Where a 6 mm round cable leaves a motor's plastic outlet, something has to seal the jacket against water jets and ease its bend. A separate clamp takes the pull on the cable.
- Outlet wall: 1.3 mm thick, with a plain 8 mm hole.
- Inside the wall: a room 12.4 x 9.2 mm, centred on the hole and 2.5 mm deep. The clamp is then welded in and closes it, but for a slot from the cable to one long side, 4.5 mm wide and opening to 6.3 mm, by which the clamp is pushed over the jacket.
- Outside: the part may stand up to 4 mm proud of the wall.
- It is pushed in from inside the outlet, must stay put while the cable is threaded through, and must not turn.
- Oil mist and coolant are likely.
- 20,000 a year, one on each motor.

The seal has to grip both hole and jacket, so I make it a stepped NBR bush, compression-moulded; NBR stands oil.

The neck is 8.3 mm in an 8 mm hole, and its bore is 5.8 mm on a 6 mm cable. Its wall is thus squeezed from 1.25 to 1.0 mm, or 20%.

Inside the outlet a flange of 11.4 x 8.9 mm fills most of the room. Being oblong, it cannot turn. It is 2.8 mm thick in a depth of 2.5, so the clamp presses it against the wall. That is no full second seal, since nothing presses it over the clamp's slot: the neck alone seals all round.

Outside, a 9 mm collar snaps through the hole and holds the bush by a 0.5 mm shoulder until the clamp is in. It stands 3 mm proud and supports the cable where it bends. Its 0.7 mm chamfer starts it through the hole: the tip is 7.6 mm wide, against 8. A chamfer of 0.3 mm would be too small, since it leaves a tip of 8.4 mm.

The model, in CadQuery:

```python
"""Brake bush, drawn free. z = 0 is the flange's face on the clamp, and z points out of the outlet."""

import cadquery as cq

BUSH_LEAD_IN = 0.7  # makes the collar's tip narrower than the outlet's hole
OUTLET_RECESS_H = 2.5
BRAKE_OUTLET = dict(cable=6, collar=9, wall=1.3, flange=(11.4, 8.9))
COLLAR_H = 3
BUSH_FLANGE_R, BUSH_SQUEEZE, BUSH_SHOULDER = 2.5, 0.3, 0.5  # the clamp squeezes the flange against the outlet's wall
BUSH_OVER, BUSH_UNDER = 0.3, 0.2  # against hole and jacket: the neck is squeezed by 20%
BUSH_FLANGE_T = OUTLET_RECESS_H + BUSH_SQUEEZE
outlet = BRAKE_OUTLET

result = (
    cq.Workplane("XY")
    .rect(*outlet["flange"])
    .extrude(BUSH_FLANGE_T)
    .edges("|Z")
    .fillet(BUSH_FLANGE_R)
    .faces(">Z")
    .workplane(origin=(0, 0, 0))
    .circle((outlet["collar"] + BUSH_OVER) / 2 - BUSH_SHOULDER)
    .extrude(outlet["wall"])
    .faces(">Z")
    .workplane(origin=(0, 0, 0))
    .circle(outlet["collar"] / 2)
    .extrude(COLLAR_H)
    .faces(">Z")
    .edges()
    .chamfer(BUSH_LEAD_IN)
    .faces(">Z")
    .workplane(origin=(0, 0, 0))
    .hole(outlet["cable"] - BUSH_UNDER)
)
```
